Each arm of a drone ends in a motor with its speed controller in a box below. The box's lid also carries the motor. The datum is the motor's axis; x points outwards along the arm.

- Box: 64 mm wide, from x = -97 to 46, with 6 mm corners. Its M3 threads are at (-92, ±27). At (41, ±27) M3 bolts come up from below and need threads.
- Motor foot: 58 mm across, with four M4 threads on a 42 mm circle, at 45° to x. These screws are fitted from inside the box.
- Speed controller: its heat spreader lies flat against the underside, held by M3 screws at (-20, ±25) from below.
- Phase leads: a grommet for a 14 mm hole at (-40, 0).
- The rotor lifts with up to 240 N.
- Rain and propeller wind from above. 1,200 a year.

The controller lies flat against the underside, so the motor's screw heads mustn't stand out there. That calls for countersunk M4 screws, and the 4 mm plate takes their 2.25 mm countersinks with metal to spare. It also gives the M3 screws eight turns of thread, so no nuts are needed inside the box.

Lift bends the lid between its end screws, 133 mm apart. The inner pair takes 240 x 41 / 133 = 74 N. At the motor's nearer screws, 77 mm away, that is 5.7 N m on a section 46 mm wide, less the countersinks, or 47 MPa.

Aluminium 6061-T6 carries the controller's heat to the propeller's wind. The outline matches the box. It is cut flat, then drilled, countersunk and tapped in a jig.

CAD program (FreeCAD, mm):

```python
"""Case lid."""

from math import cos, radians, sin

import FreeCAD as App
import Part
from FreeCAD import Vector

CLEAR = {3: 3.4, 4: 4.5, 5: 5.5}
CASE_FROM = -97
CASE_TO = 46
CASE_W = 64
CASE_CORNER = 6
LID_T, LID_INSET = 4, 5
LID_SCREWS = [(CASE_FROM + LID_INSET, side * (CASE_W / 2 - LID_INSET)) for side in (-1, 1)]
LID_BOLTS = [(CASE_TO - LID_INSET, side * (CASE_W / 2 - LID_INSET)) for side in (-1, 1)]
ESC_SCREWS = [(-20, -25), (-20, 25)]
DISH_HOLE_R = 40
DISH_VENT = 14
FOOT_SCREW_R = 21


def polar(r, angle, across=0):
    a = radians(angle)
    return r * cos(a) - across * sin(a), r * sin(a) + across * cos(a)


def circle_of(r, count, first=0):
    return [polar(r, first + 360 * i / count) for i in range(count)]


def drilled(places, d):
    return [Part.makeCylinder(d / 2, LID_T + 2, Vector(x, y, -1)) for x, y in places]


FOOT_SCREWS = circle_of(FOOT_SCREW_R, 4, 45)

lid = Part.makeBox(CASE_TO - CASE_FROM, CASE_W, LID_T, Vector(CASE_FROM, -CASE_W / 2, 0))
corners = [e for e in lid.Edges if e.BoundBox.ZLength > LID_T / 2]
lid = lid.makeFillet(CASE_CORNER, corners)

holes = drilled(LID_SCREWS, CLEAR[3])
holes += drilled(LID_BOLTS + ESC_SCREWS, 3)
holes += drilled([(-DISH_HOLE_R, 0)], DISH_VENT)
holes += drilled(FOOT_SCREWS, CLEAR[4])
lid = lid.cut(holes)

# 90 degree countersinks, open at the underside
sink_depth = 4.5 - CLEAR[4] / 2
sinks = [Part.makeCone(4.5, CLEAR[4] / 2, sink_depth, Vector(x, y, 0)) for x, y in FOOT_SCREWS]
lid = lid.cut(sinks)

result = lid.removeSplitter()
Part.show(result)
```
